- Closes the assembly window in the sloping end of a hand-cranked machine's gear case and keeps the oil in.
- Datum: the centre of the case's machined face, which is 77 × 144 mm and leans back 18.5° from upright.
- Window in that face: 56 × 125 mm. Four M5 threads at ±33 mm across and ±60 mm along.
- A rubber gasket, 2 mm thick and squeezed to 1.7, lies between face and cover.
- A gear wheel stands out through the window. Its axis runs across the face, 34.4 mm behind it and 5.6 mm below the centre. The wheel is 81.9 mm across its teeth and 12 mm wide, stands midway across the face, and turns at about 600 rpm.
- Oil stands up to 51 mm below the centre, and splashes higher.
- 1,500 a year.

The wheel reaches 40.9 − 34.4 = 6.5 mm beyond the face, or 4.8 mm past the squeezed gasket. A flat plate would foul it, and a plate raised all over would be needlessly thick. So I make a 6 mm plate with a round blister over the wheel.

- **Material and process:** cast iron, sand cast with its parting at the flat face. The sides taper by 3° and the blister is a low dome, so the pattern draws. The sealing face has 2 mm of stock and is milled flat.
- **Blister:** hollowed 8 mm deep, which leaves 3 mm over the top of the wheel. Its crown stands 13 mm above the sealing face, so the wall there is 5 mm.
- **Fixing:** four 5.5 mm holes for M5 screws.

The screws are 120 mm apart along the sides, so the gasket is squeezed least halfway between them. Most of that stretch is above the oil, but splash reaches it, so it needs a leak test.

The model, in CadQuery:

```python
"""Rear cover. The origin is the centre of its sealing face, 1.7 mm out from the case's face; y runs up the slope and z outward."""

import cadquery as cq
from math import acos, cos, degrees, radians, sin, tan

MODULE = 1
GEAR_TEETH = 112
PINION_TEETH = 12
WORM_MODULE, STARTS, WHEEL_TEETH, LEAD_ANGLE = 1.25, 4, 55, 30
WORM_R = STARTS * WORM_MODULE / sin(radians(LEAD_ANGLE)) / 2
WHEEL_R = WHEEL_TEETH * WORM_MODULE / cos(radians(LEAD_ANGLE)) / 2
MAIN_X, MAIN_Z, PINION_X = -15, 128, WORM_R + WHEEL_R
MESH = -degrees(acos((PINION_X - MAIN_X) / (MODULE * (GEAR_TEETH + PINION_TEETH) / 2)))
PINION_Z = MAIN_Z + (PINION_X - MAIN_X) * tan(radians(MESH))
STOCK = 2
SLOPE = 18.5
PAD_X, PAD_Z, COVER_SIZE, COVER_T = 75.5, 127.5, (77, 144), 6
COVER_SCREWS = [(x, y) for x in (-33, 33) for y in (-60, 60)]


def face(points):
    """A flat outline; a third number rounds that corner."""
    outline = [p[:2] for p in points]
    sketch = cq.Sketch().polygon(outline + outline[:1])
    for p in points:
        if len(p) > 2:
            corner = cq.selectors.NearestToPointSelector((p[0], p[1], 0))
            sketch = sketch.vertices(corner).fillet(p[2]).reset()
    return sketch


def turned(points, y=0):
    """A solid of revolution about z from (r, z) points."""
    return (
        cq.Workplane("XZ", origin=(0, y, 0))
        .placeSketch(face(points))
        .revolve(360, (0, 0, 0), (0, 1, 0))
    )


BLISTER = (PINION_Z - PAD_Z) * cos(radians(SLOPE)) - (PINION_X - PAD_X) * sin(radians(SLOPE))  # over the worm wheel


def blister_room():
    return turned([(0, -15), (26.5, -15), (27.5, -STOCK), (10, 8, 25), (0, 8)], BLISTER)


def rear_cover_casting():
    return (
        cq.Workplane("XY", origin=(0, 0, -STOCK))
        .placeSketch(cq.Sketch().rect(*COVER_SIZE).vertices().fillet(8))
        .extrude(STOCK + COVER_T, taper=3)
        .faces(">Z")
        .edges()
        .fillet(2)
        .union(turned([(0, 1), (33, 1), (12, 13, 30), (0, 13)], BLISTER))
    )


below = cq.Workplane("XY").rect(2 * COVER_SIZE[0], 2 * COVER_SIZE[1]).extrude(-10 * STOCK)
screw_holes = cq.Workplane("XY").pushPoints(COVER_SCREWS).circle(2.75).extrude(2 * COVER_T)

cover = rear_cover_casting().cut(blister_room()).cut(below).cut(screw_holes)

result = cover
```
